Along each side of a lifting cart runs a safety contact strip on a tube 30 mm wide, and a bracket at either end of the tube fixes it to the chassis. With the floor and the chassis beam's outer face as datums, the tube's underside lies 222 mm up and its middle 35 mm out; the tube is welded on. The beam has two M8 threads, 130 mm up and 38 mm apart, in a flat pad 95 mm wide between 80 and 180 mm up. The lowered deck must stop at least 25 mm above the contact strip, and welded frames vary, so the height has to be adjustable by 10 mm each way. Somebody may step on the strip's end with 1 kN. 48 brackets are made a year.

Height adjustment shapes this part. Two upright slots, 40 x 10 mm, let the M8 screws clamp it anywhere within 15 mm up or down, so each end of the strip can be set to its finger gap on the finished cart.

The rest is a single bend. One leg lies on the beam from 85 to 222 mm up, and a shelf reaches 55 mm out under the tube, 5 mm past its outer side for the weld.

A foot on the strip bends the leg with 1 kN x 32.5 mm = 32.5 N m. Across the slots, 75 mm of 5 mm sheet remain, which gives 104 MPa; S355 takes that without a gusset. The 95 mm width matches the pad and spreads the clamping on both sides of the slots. The laser cuts blank and slots together, and the press brake folds the corner to an 8 mm inside radius.

The model, in FreeCAD:

```python
"""Strip bracket."""

import math

import FreeCAD as App
import Part
from FreeCAD import Vector

RAIL_H = 30
WHEEL_D = 200
AXLE_Z = RAIL_H + WHEEL_D / 2
STRIP_Z = 222
BRACKET_W = 95
BRACKET_T = 5
BRACKET_BEND_R = 8
BRACKET_LOW = 85
BRACKET_SHELF = 55
BRACKET_SLOT = (40, 10)
BRACKET_SLOTS = 38


def make_section(x):
    """Sheet section in the plane at x, with the bend drawn in."""
    outside_r = BRACKET_BEND_R + BRACKET_T
    bend_y = outside_r
    bend_z = STRIP_Z - outside_r

    def point(y, z):
        return Vector(x, y, z)

    def bend(radius):
        d = radius * math.sqrt(0.5)
        return [
            point(bend_y - radius, bend_z),
            point(bend_y - d, bend_z + d),
            point(bend_y, bend_z + radius),
        ]

    outside = bend(outside_r)
    inside = bend(BRACKET_BEND_R)
    shelf_top = point(BRACKET_SHELF, STRIP_Z)
    shelf_under = point(BRACKET_SHELF, STRIP_Z - BRACKET_T)
    low_inside = point(BRACKET_T, BRACKET_LOW)
    low_outside = point(0, BRACKET_LOW)
    edges = [
        Part.makeLine(low_outside, outside[0]),
        Part.Arc(outside[0], outside[1], outside[2]).toShape(),
        Part.makeLine(outside[2], shelf_top),
        Part.makeLine(shelf_top, shelf_under),
        Part.makeLine(shelf_under, inside[2]),
        Part.Arc(inside[2], inside[1], inside[0]).toShape(),
        Part.makeLine(inside[0], low_inside),
        Part.makeLine(low_inside, low_outside),
    ]
    return Part.Face(Part.Wire(edges))


def make_slot(x):
    """Upright slot through the sheet, centred at x and the axle height."""
    length, width = BRACKET_SLOT
    r = width / 2
    low = AXLE_Z - length / 2 + r
    high = AXLE_Z + length / 2 - r
    edges = [
        Part.makeLine(Vector(x - r, 0, low), Vector(x - r, 0, high)),
        Part.Arc(Vector(x - r, 0, high), Vector(x, 0, high + r), Vector(x + r, 0, high)).toShape(),
        Part.makeLine(Vector(x + r, 0, high), Vector(x + r, 0, low)),
        Part.Arc(Vector(x + r, 0, low), Vector(x, 0, low - r), Vector(x - r, 0, low)).toShape(),
    ]
    return Part.Face(Part.Wire(edges)).extrude(Vector(0, BRACKET_T, 0))


def make_strip_bracket():
    bracket = make_section(-BRACKET_W / 2).extrude(Vector(BRACKET_W, 0, 0))
    for x in (-BRACKET_SLOTS / 2, BRACKET_SLOTS / 2):
        bracket = bracket.cut(make_slot(x))
    return bracket


result = make_strip_bracket()
Part.show(result)
```
